Moving core of a small solenoid valve that holds oil in a boat's trim cylinder. A coil lifts it; a spring and the held pressure of up to 25 bar keep it shut.

Measured upwards from the seat's collar, on which it lands:
- Guide tube bore: 10 mm.
- The collar is 10 mm across. A cone, 6 mm at its foot, rises from it to a sealing lip 2 mm across, 2.0 mm up.
- A rubber disc, 5 mm across and 1.5 mm thick, is bonded into the plunger. The lip should bite 0.2 mm into it, no more.
- The fixed magnetic pole is 29.75 mm up. Travel: 0.65 to 0.85 mm.
- Spring: 3.7 mm outside, 14.75 mm long when shut, pressing on the pole.
- Held oil must reach the space above the plunger and flow freely to the lip.
- The coil pulls about 19 N, so little may be lost in gaps.
- 10,000 a year.

The core must carry flux and live in oil and damp, so it is ferritic stainless 430, turned from bar.

Its diameter of 9.9 mm leaves 0.05 mm a side in the tube: free to slide, with a small magnetic gap. At 29 mm long it stops 0.75 mm short of the pole.

The lower end is a skirt around a recess 1.8 mm deep and 8.3 mm wide, which clears the cone. The disc sits in a 5 mm pocket in the recess's floor. Because the lip stands 2.0 mm above the collar, the skirt lands when the lip has bitten 0.2 mm, so pressure can't drive it deeper.

A central hole, 4 mm wide and 14 mm deep, guides the spring and leaves a broad ring of steel facing the pole.

Two grooves, 2 mm wide and about 1 mm deep, run the full length. They let oil behind the plunger and cut through the skirt, so oil also reaches the lip.

The model, in build123d:

```python
"""Plunger."""

from build123d import *

SEAT_COLLAR_T = 1.5
SEAT_H = 3.5
PLUNGER_D = 9.9
PLUNGER_L = 29
BITE = 0.2
FLUTE_W = 2
FLUTE_DEPTH = 1
DISC_D, DISC_T, SPRING_BORE, SPRING_DEPTH = 5, 1.5, 4, 14
SKIRT_BORE = 8.3
SKIRT_H = SEAT_H - SEAT_COLLAR_T - BITE
UP = (Align.CENTER, Align.CENTER, Align.MIN)


def above(z):
    return Plane.XY.offset(z)


def half_section(*points):
    """The section of a round piece, from (diameter, z) corners."""
    with BuildSketch(Plane.XZ, mode=Mode.PRIVATE) as section:
        Polygon(*[(d / 2, z) for d, z in points], align=None)
    return section.sketch


PLUNGER = [(PLUNGER_D - 0.4, 0), (PLUNGER_D, 0.2), (PLUNGER_D, PLUNGER_L - 0.3), (PLUNGER_D - 0.6, PLUNGER_L)]

with BuildPart() as plunger:
    revolve(half_section((0, SKIRT_H + DISC_T), (DISC_D, SKIRT_H + DISC_T), (DISC_D, SKIRT_H), (SKIRT_BORE, SKIRT_H), (SKIRT_BORE, 0), *PLUNGER, (0, PLUNGER_L)))
    with Locations(above(PLUNGER_L)):
        Hole(SPRING_BORE / 2, SPRING_DEPTH)
    with GridLocations(1, PLUNGER_D, 1, 2):  # grooves that let the oil behind it and through the skirt
        Box(FLUTE_W, 2 * FLUTE_DEPTH, PLUNGER_L, align=UP, mode=Mode.SUBTRACT)

result = plunger.part
```
